Spatter and grinding grit fly at the strongly magnetic wheels of a welding crawler, and this guard screens one wheel from the end of the chassis; two per crawler make 400 a year. The wheels run on a steel sleeve round the pipe. Take the middle of the chassis's end face at the height of the sleeve's crown as datum: the wheel is 63 mm across, fills 12.5 to 44.5 mm to the side, has its axle 21.3 mm up and comes to 5.5 mm behind the end face. The end plate covers it only down to 39 mm and has M4 threads 44 mm up, at 21 and 39 mm to the side; a handle's flange begins 60 mm up, and the guard takes knocks but no steady load.

The wheel's magnets lie close behind, so a steel guard would be pulled at and would gather grit itself. Aluminium 5052 is not attracted. A flat 2 mm blank, laser-cut, tumbled and powder coated, does the job without a bend, because the end face already stands 5.5 mm clear of the tread.

The guard is 45 mm wide and 44 mm high, with 3 mm corners. It overlaps the wheel by 2.5 mm on the outside and 10.5 mm toward the middle. It reaches from 59 mm, just under the handle's flange, down to 15 mm. That is 6 mm below the axle's height, so the foremost part of the tread is covered.

Two 4.5 mm holes take M4 screws. The nip between wheel and sleeve stays open below the guard: 39 mm remain between its lower edge and the sleeve, so it does not keep fingers out. Carried down level with the undersides of the wheels, it would still leave 16 mm, enough for a finger; any lower, it would be bent when the crawler is set down on a bench. So each guard, one at either end of the chassis, carries a warning against crushed hands: the triangle W024 of ISO 7010, 25 mm wide and 22 mm high, in the 25 mm between the screws' heads and the lower edge. It is a label of anodised aluminium, because spatter would burn a vinyl one. It is glued on only once the guard is screwed to the chassis: both guards stand on the same side of the crawler, so the one at the other end is turned over and shows its other face. A label holds no finger back, so the writer of the crawler's instructions is asked to put in that the drive must be stopped before anyone reaches near the wheels.

The model, in FreeCAD:

```python
"""Wheel guard, modelled lying flat: from the brief's datum X runs to the side away from the wheel, Y up and Z out of the end face."""

import FreeCAD as App
import Part
from FreeCAD import Vector

CLEARANCE = {3: 3.4, 4: 4.5, 5: 5.5, 6: 6.6, 8: 9}
GUARD_SCREWS = [(-39, 44), (-21, 44)]
GUARD_Y, GUARD_Z, GUARD_T = (-47, -2), (15, 59), 2


def panel(x0, x1, y0, y1, t, r):
    box = Part.makeBox(x1 - x0, y1 - y0, t, Vector(x0, y0, 0))
    corners = [e for e in box.Edges if e.BoundBox.ZLength > t / 2]
    return box.makeFillet(r, corners)


guard = panel(*GUARD_Y, *GUARD_Z, GUARD_T, 3)
for x, y in GUARD_SCREWS:
    guard = guard.cut(Part.makeCylinder(CLEARANCE[4] / 2, GUARD_T + 2, Vector(x, y, -1)))

# Once the guard is screwed to the chassis, the warning label is glued to the face that then looks outward, below the screws
result = guard
Part.show(result)
```
